An upright partition divides an anaerobic chamber's working space from the service duct behind it, filling 800 mm between side walls and 491 mm from floor to ceiling. Measured from the middle of its bottom edge, a fan behind it blows through a 300 x 36 mm outlet at 34 mm height, held by M4 screws at ±162 mm; a removable cover, 730 x 338 mm, is screwed on at ±355 mm and heights of 87 and 403 mm, hides a 680 x 290 mm heater centred at 245 mm that must come out forwards, and carries a 100 N shelf load 96 mm out; at 451 mm sit a filter 500 mm wide with M4 screws at ±242 mm and, behind it, a blower with a 48 mm eye and M4 screws at ±32 mm. Beside the filter, 110 m³/h of moist 40 °C gas returns to the duct, where fingers mustn't reach the live heater; 100 are needed a year.

One flat plate can do all of this, so I rout it from 10 mm acrylic sheet and cement it in on all four edges. Every opening is a through cut with round corners.

The heater window is 690 x 300 mm, which lets the heater out with 5 mm to spare all round and leaves the cover a lap of about 20 mm. The shelf load pulls on the upper cover screws with only 100 x 96 / 316 = 30 N in all, so M4 threads cut in the plate will do. The filter screws are threaded in the same way; fan and blower screws pass through 4.5 mm holes into their units.

Gas returns through eight slots of 110 x 11 mm, four on each side of the filter. Their 9,500 mm² pass 110 m³/h at 3.2 m/s, and they are too low for a 12 mm finger. The blower has only its own 48 mm hole, covered by the filter, so it can't draw unfiltered gas.

The model, in FreeCAD:

```python
"""Bulkhead, drawn flat: x runs across from its middle, y up from 17 mm below its bottom edge."""

import FreeCAD as App
import Part
from FreeCAD import Vector

SIDES = -1, 1
FOOT = 5
ROOF = 520
SHELL = 12
WALL = 10
ROOM = 800
BOTTOM = FOOT + SHELL
CEILING = ROOF - SHELL
M4 = 4
M4_FREE = 4.5
BAFFLE_Z = 262
BAFFLE_SCREWS = [(s * 355, BAFFLE_Z + t * 158) for s in SIDES for t in SIDES]
FAN_Z = 51
FAN_SCREW = 162
FILTER_Z = 468
FILTER_SCREW = 242
BLOWER_EYE = 48
BLOWER_SCREW = 32


def holes(places, d):
    return [Part.makeCylinder(d / 2, WALL, Vector(x, y, 0)) for x, y in places]


def opening(place, size, r):
    x, y = place
    w, h = size
    box = Part.makeBox(w, h, WALL, Vector(x - w / 2, y - h / 2, 0))
    return box.makeFillet(r, [e for e in box.Edges if e.BoundBox.ZLength > WALL / 2])


def slot(place, length, width):
    x, y = place
    r = width / 2
    a = length / 2 - r
    outline = Part.Wire([
        Part.LineSegment(Vector(x - a, y - r, 0), Vector(x + a, y - r, 0)).toShape(),
        Part.Arc(Vector(x + a, y - r, 0), Vector(x + a + r, y, 0), Vector(x + a, y + r, 0)).toShape(),
        Part.LineSegment(Vector(x + a, y + r, 0), Vector(x - a, y + r, 0)).toShape(),
        Part.Arc(Vector(x - a, y + r, 0), Vector(x - a - r, y, 0), Vector(x - a, y - r, 0)).toShape(),
    ])
    return Part.Face(outline).extrude(Vector(0, 0, WALL))


bulkhead = Part.makeBox(ROOM, CEILING - BOTTOM, WALL, Vector(-ROOM / 2, BOTTOM, 0))
cuts = [
    opening((0, FAN_Z), (300, 36), 6),
    opening((0, BAFFLE_Z), (690, 300), 10),
]
# return of the heating loop; fingers don't reach the heater
cuts += [slot((s * 325, FILTER_Z + y), 110, 11) for s in SIDES for y in (-24, -8, 8, 24)]
cuts += holes(BAFFLE_SCREWS + [(s * FILTER_SCREW, FILTER_Z) for s in SIDES], M4)
cuts += holes([(s * x, z) for s in SIDES for x, z in ((FAN_SCREW, FAN_Z), (BLOWER_SCREW, FILTER_Z))], M4_FREE)
cuts += holes([(0, FILTER_Z)], BLOWER_EYE)  # the blower draws through the filter alone

result = bulkhead.cut(cuts)
Part.show(result)
```
